This hub carries an encoder's glass disc on the end of a motor shaft. The datum is the large end of the shaft's 1:5 taper: 7.6 mm across there, 6.4 mm at its end 6 mm further on, with an M3 thread inside. The disc is 26 mm across and 1 mm thick, with a 10.2 mm bore, and its underside belongs at 7.5 mm. Its track, at 10.7 mm radius, may run out by 0.005 mm; it is nudged true under a camera before its elastic cement sets. A ring magnet with a 10.1 mm bore, 1.5 mm high, goes on top. A circuit board lies at 11.1 mm, with a 7 mm hole for a key. Round the hub, a fixed collar of 10.6 mm bore ends at 5.5 mm and a fixed rim of 19 mm bore at 7 mm. Speed is 6,000 rpm, temperature up to 115 °C, quantity 20,000 a year.

An error of 0.005 mm at 10.7 mm is 1.6 arc minutes, so no play is allowed between hub and shaft. A matching 1:5 taper bore gives that. I turn the hub from 6061 bar and cut taper and disc seat in one clamping, so that they run true to each other.

The body is 10 mm across. That leaves 0.1 mm a side in the disc's bore for nudging it true, and 0.3 mm to the fixed collar. The disc rests on an 18 mm flange, 1.5 mm thick.

The bore's floor stops 0.5 mm beyond the shaft's end, so the taper seats before the floor can touch. An M3 screw draws the hub on through a 1.5 mm floor. Its head sits in a 6 mm counterbore, 2 mm deep, and ends just under the board, where a key reaches it through the board's hole.

The part in build123d (millimetres):

```python
"""Disc hub.

It is drawn with z = 0 at its mouth, 1 mm beyond the large end of the shaft's taper, and z toward the board.
Names that end in _AT or _END are stations from the motor's mounting face; the taper's large end is at 58.5.
"""

from build123d import *

EDGE_BREAK = 0.3
CLEARANCE = {2: 2.4, 2.5: 2.9, 3: 3.4}
REAR_BEARING = (8, 22, 7, 12.5)  # 608
REAR_BEARING_AT = 50.5
JOURNAL_END = REAR_BEARING_AT + REAR_BEARING[2] + 1
STUB_D, STUB_TAPER, SHAFT_END = 7.6, 1 / 5, 64.5  # the ground taper centres the disc's hub without play
HUB_D, HUB_AT, HUB_FLOOR_AT = 10, 59.5, SHAFT_END + 0.5
HUB_FLANGE_D, HUB_FLANGE_T, HUB_END = 18, 1.5, 68.5
HUB_SCREW_AT, HUB_SINK_D = 66.5, 6
DISC_AT = 66


def half_section(*points):
    """A closed outline of (radius, z) points, to be revolved about z."""
    with BuildSketch(Plane.XZ) as section:
        with BuildLine():
            Polyline(*points, close=True)
        make_face()
    return section.sketch


def stub_radius(station):
    return (STUB_D - STUB_TAPER * (station - JOURNAL_END)) / 2


def hub_outline():
    """The hub's outside as (radius, z), from its mouth to its rear end."""
    r, flange, seat, end = HUB_D / 2, HUB_FLANGE_D / 2, DISC_AT - HUB_AT, HUB_END - HUB_AT
    return [(r - EDGE_BREAK, 0), (r, EDGE_BREAK), (r, seat - HUB_FLANGE_T), (flange, seat - HUB_FLANGE_T), (flange, seat), (r, seat),
            (r, end - EDGE_BREAK), (r - EDGE_BREAK, end)]


def hub_bore():
    """The hub's taper as (radius, z), from its mouth to its floor."""
    mouth = stub_radius(HUB_AT + EDGE_BREAK)
    return [(mouth + EDGE_BREAK, 0), (mouth, EDGE_BREAK), (stub_radius(HUB_FLOOR_AT), HUB_FLOOR_AT - HUB_AT)]


floor, head, end = HUB_FLOOR_AT - HUB_AT, HUB_SCREW_AT - HUB_AT, HUB_END - HUB_AT
with BuildPart() as hub:
    revolve(half_section(*hub_outline(), (HUB_SINK_D / 2, end), (HUB_SINK_D / 2, head), (CLEARANCE[3] / 2, head), (CLEARANCE[3] / 2, floor),
                         *reversed(hub_bore())), Axis.Z)

result = hub.part
```
